Two 10 mm hoses and a 5 mm cable run over the top of a lifting mast, and this pulley guides them. Measured along its pin, one hose lies 10 mm to one side of the middle; the other hose and the cable lie 2.5 and 12.5 mm to the other side. All three centre lines bend round a 47 mm radius. It turns on two ball bearings, 25 x 62 x 17 mm, between plates 38 mm apart, and a keeper bar passes 56 mm above the axis. Springs hold the lines taut with 110 N in all, so the pulley feels 220 N. It turns slowly, about ten times a minute. 300 a year.

With only 220 N to carry, the pulley can be light, which helps at the top of a mast. I turn it from 6061-T6 bar and anodise it against wear from the rubber.

Two 17 mm bearings and a 2 mm land between them make it 36 mm wide, which leaves 1 mm at each plate. The seats are 61.98 mm, a light press, and are bored from each end up to the land.

Each line has its own round-bottomed groove, 1 mm wider than the line, so hoses can't rub or climb over each other. The floors are 84 mm across for the hoses and 89 mm for the cable, which puts all three centres on the 47 mm radius. Walls of 1.5 mm remain between the grooves.

The rim is 108 mm across, so the hoses lie below it and the keeper clears it by 2 mm. A slack hose can't squeeze out through that gap.

CAD program (build123d, mm):

```python
"""Hose pulley."""

import math
from build123d import *

CUT = Mode.SUBTRACT


def sin(degrees):
    return math.sin(math.radians(degrees))


def tan(degrees):
    return math.tan(math.radians(degrees))


BALL_TIGHT = 0.02
PULLEY_W = 36
HOSE_PULLEY_D = 108
LOOM = [(-10, 10), (2.5, 10), (12.5, 5)]
LOOM_R = 47


def outline(points, plane=Plane.XY):
    """A face through corners (u, v), or (u, v, r) where the corner is rounded."""
    flat = [Vector(p[0], p[1]) for p in points]
    ends = []
    for k, p in enumerate(points):
        back, on = (flat[k - 1] - flat[k]).normalized(), (flat[(k + 1) % len(flat)] - flat[k]).normalized()
        r, half = p[2] if len(p) > 2 else 0, back.get_angle(on) / 2
        ends.append([flat[k] + back * (r / tan(half)), flat[k] + (back + on).normalized() * (r / sin(half) - r), flat[k] + on * (r / tan(half))] if r else [flat[k]])
    edges = []
    for before, here in zip([ends[-1], *ends], ends):
        if (here[0] - before[-1]).length > 1e-6:
            edges.append(Edge.make_line(before[-1], here[0]))
        if len(here) == 3:
            edges.append(Edge.make_three_point_arc(*here))
    face = Face(Wire(edges))
    return plane * (face if face.normal_at().Z > 0 else -face)


def lathe(profile):
    """Half a section about Z through (diameter, z), or (diameter, z, chamfer)."""
    flat, points = [Vector(p[0] / 2, p[1]) for p in profile], []
    for k, p in enumerate(profile):
        points += [flat[k] + (flat[(k + step) % len(flat)] - flat[k]).normalized() * p[2] for step in (-1, 1)] if len(p) > 2 else [flat[k]]
    return outline([(p.X, p.Y) for p in points], Plane.XZ)


def pulley_section(d, rim=()):
    half, seat = PULLEY_W / 2, 62 - BALL_TIGHT
    return [(seat, -half, 0.5), (d, -half, 0.5), *rim, (d, half, 0.5), (seat, half, 0.5), (seat, 1), (55, 1), (55, -1), (seat, -1)]


HOSE_GROOVES = [(-offset, d + 1, 2 * LOOM_R - d) for offset, d in LOOM]  # z, width, diameter of the floor

with BuildPart() as p:
    revolve(lathe(pulley_section(HOSE_PULLEY_D)), Axis.Z)
    for z, w, floor in HOSE_GROOVES:
        revolve(outline([(floor / 2, z - w / 2, w / 2), (HOSE_PULLEY_D, z - w / 2), (HOSE_PULLEY_D, z + w / 2), (floor / 2, z + w / 2, w / 2)], Plane.XZ), Axis.Z, mode=CUT)

result = p.part
```
